This part joins a jack's hydraulic ram to the crank pin of its lift arm. Measure from the pin's axis.

The pin is 24.92 mm and runs between two arm cheeks whose inner faces are 62 mm apart. Behind it comes the ram: a 39.92 mm rod whose end face, with a 1.5 mm chamfer, pushes 46 mm behind the pin, and from that face a 24.92 mm spigot reaches 21 mm further forward. Springs draw the arm down by pulling the pin back toward the ram, which presses the joint together; the ram must not pull out when the arm is lifted by hand. With the ram fully in, the cylinder's nut comes to 51 mm behind the pin.

The ram pushes with 93 kN at the rated load and 111 kN at the overload setting. The arm turns through some 64 degrees on each lift, about twenty times a day, and the joint must be able to be greased from the front. We build 2,000 jacks a year.

A plain block suits the loads, which are nearly all compression. It is cut from S355 bar, 68 × 60 × 45 mm, then drilled and reamed, and painted outside.

The 60 mm width fills the gap between the cheeks with 1 mm a side, so the pin spans almost no gap and gets the longest bearing: 93,000 / (25 × 60) = 62 MPa. That is slow, heavy rubbing, so an M6 hole from the front face leads into the 25 mm pin bore for a grease nipple.

The ram's spigot enters a 25 mm hole in the rear face. The hole is 23 mm deep for a 21 mm spigot, so the thrust goes through the rod's shoulder onto the block's face, and the spigot never pushes on the thin wall between hole and pin. The pin does bear on that wall, which is only 2.6 mm thick at the drill's point. If it gave no support at all, the 35 mm of bearing beside the hole would carry 93,000 / (25 × 35) = 106 MPa, still far below the steel's yield of some 335 MPa. An M8 hole from the top, 35 mm behind the pin, takes a set screw that holds the spigot against the ram's light drag when the arm is lifted by hand.

The part in CadQuery (millimetres):

```python
"""Connector."""

from math import radians, tan
import cadquery as cq

NIPPLE_M = 6
CRANK_D = 25
RAM_SPIGOT_D = 25
RAM_SPIGOT_L = 21
CONNECTOR_X, CONNECTOR_W, CONNECTOR_H, SET_SCREW_X, SET_SCREW_M, SPIGOT_HOLE = (-22, 46), 60, 45, 35, 8, RAM_SPIGOT_L + 2
POINT = tan(radians(31))  # a drill's point, for each mm of radius


def drilled(mouth, d, depth, thread, thread_depth):
    """A drilled hole with its point, and its reamed bore, which thread and thread_depth size."""
    return (
        cq.Workplane("XY")
        .polyline([
            (mouth, 0),
            (mouth, thread / 2),
            (mouth - thread_depth, thread / 2),
            (mouth - thread_depth, d / 2),
            (mouth - depth, d / 2),
            (mouth - depth - d / 2 * POINT, 0),
        ])
        .close()
        .revolve(360, (0, 0, 0), (1, 0, 0))
    )


block = (
    cq.Workplane("XY")
    .box(CONNECTOR_X[1] - CONNECTOR_X[0], CONNECTOR_W, CONNECTOR_H, centered=(False, True, True))
    .translate((CONNECTOR_X[0], 0, 0))
)
block = block.cut(cq.Workplane("XZ").circle(CRANK_D / 2).extrude(CONNECTOR_W, both=True))
block = block.cut(drilled(CONNECTOR_X[1], RAM_SPIGOT_D - 0.5, SPIGOT_HOLE + 0.5, RAM_SPIGOT_D, SPIGOT_HOLE))
block = block.cut(cq.Workplane("XY").center(SET_SCREW_X, 0).circle(SET_SCREW_M / 2).extrude(CONNECTOR_H))
block = block.cut(cq.Workplane("YZ").circle(NIPPLE_M / 2).extrude(2 * CONNECTOR_X[0]))  # for the crank pin's grease nipple

result = block
```
